When a unit of the robot lies on its back, the belt between its two upper rollers needs support from inside; this part gives it. It is fixed to the inner face of the outer side plate. From the plate's centre, 2.9 mm holes lie at (±18.5, 34.5) and (±15, 19.5) mm, and the lower two screws also hold a cover outside. The belt's tooth tips pass at y = 52.8 mm over the centre and rise 3 degrees toward -x. The belt is 32 mm wide and starts 2 mm from the plate. A post stands at x < -27 mm, and a cleaning opening below y = 14.5 mm must stay free. The load is up to 120 N, with the belt sliding in dust. 24 a year are needed.

A moving belt slides over this piece, so I choose acetal, milled from plate with no tool to pay for. The top face follows the belt's 3 degree slope and lies 0.3 mm under the tooth tips, so it touches only when the belt is pushed in. It is 47 mm long, with ends rounded to 3 mm to let the teeth run on.

The shoe is 15 mm wide and supports the outer 13 mm of the belt. The belt's middle runs 18 mm from the plate, beyond the shoe, so the load can gather on the shoe's inner edge, 15 mm from the plate, and tries to tip the shoe. Two legs reach down to the lower screws and end at y = 15.5 mm, clear of the opening. The upper screws then work 19 mm above the heel and share only 120 x 15 / 19 = 95 N. Between the legs, a beam about 11 mm deep carries the face.

All four holes are tapped M2.5 right through.

CAD program (FreeCAD, mm):

```python
"""Top shoe."""

import math
import FreeCAD as App
import Part
from FreeCAD import Vector

FIXED = (43, 44)  # x, z of the rollers at the drive end
SLID = (41.2, 39.6)  # x, z of the rollers in the tension slots
ROLLER = 22  # diameter, which brings the belt to a stock length
TOP_SHOE_SCREWS = [(-18.5, 34.5), (18.5, 34.5), (-15, 19.5), (15, 19.5)]
SHOE_W, SHOE_EDGE, SHOE_GAP = 15, 4, 0.3


def rounded(corners):
    """A face through corners (u, v) or (u, v, radius)."""
    points = [Vector(c[0], c[1], 0) for c in corners]
    bends = []
    for i, (c, p) in enumerate(zip(corners, points)):
        if len(c) == 2:
            bends.append([p])
            continue
        r = c[2]
        back = (points[i - 1] - p).normalize()
        ahead = (points[(i + 1) % len(points)] - p).normalize()
        half = back.getAngle(ahead) / 2
        inward = (back + ahead).normalize()
        bends.append([
            p + back * (r / math.tan(half)),
            p + inward * (r / math.sin(half) - r),
            p + ahead * (r / math.tan(half)),
        ])
    edges = []
    for bend, following in zip(bends, bends[1:] + bends[:1]):
        if len(bend) == 3:
            edges.append(Part.Arc(*bend).toShape())
        edges.append(Part.LineSegment(bend[-1], following[0]).toShape())
    return Part.Face(Part.Wire(edges))


def shoe_face(x):
    """Height of a shoe's face at x: just inside the teeth of the belt's long run."""
    (fx, fz), (sx, sz) = FIXED, SLID
    slope = (sz - fz) / (sx + fx)
    return sz + slope * (x - sx) + (ROLLER / 2 - SHOE_GAP) * math.hypot(1, slope)


def make_top_shoe():
    """Carries the track between the upper rollers when the unit lies on its back"""
    (x, y), (lx, ly) = TOP_SHOE_SCREWS[1], TOP_SHOE_SCREWS[3]
    end = x + SHOE_EDGE + 1
    shoe = rounded([
        (-lx - SHOE_EDGE, ly - SHOE_EDGE, 3),
        (-lx + SHOE_EDGE, ly - SHOE_EDGE, 3),
        (-lx + SHOE_EDGE, shoe_face(0) - 11, 4),
        (lx - SHOE_EDGE, shoe_face(0) - 11, 4),
        (lx - SHOE_EDGE, ly - SHOE_EDGE, 3),
        (lx + SHOE_EDGE, ly - SHOE_EDGE, 3),
        (end, y),
        (end, shoe_face(end), 3),
        (-end, shoe_face(-end), 3),
        (-end, y),
    ]).extrude(Vector(0, 0, SHOE_W))
    holes = [Part.makeCylinder(2.5 / 2, SHOE_W, Vector(px, py, 0)) for px, py in TOP_SHOE_SCREWS]
    return shoe.cut(holes)


result = make_top_shoe()
Part.show(result)
```
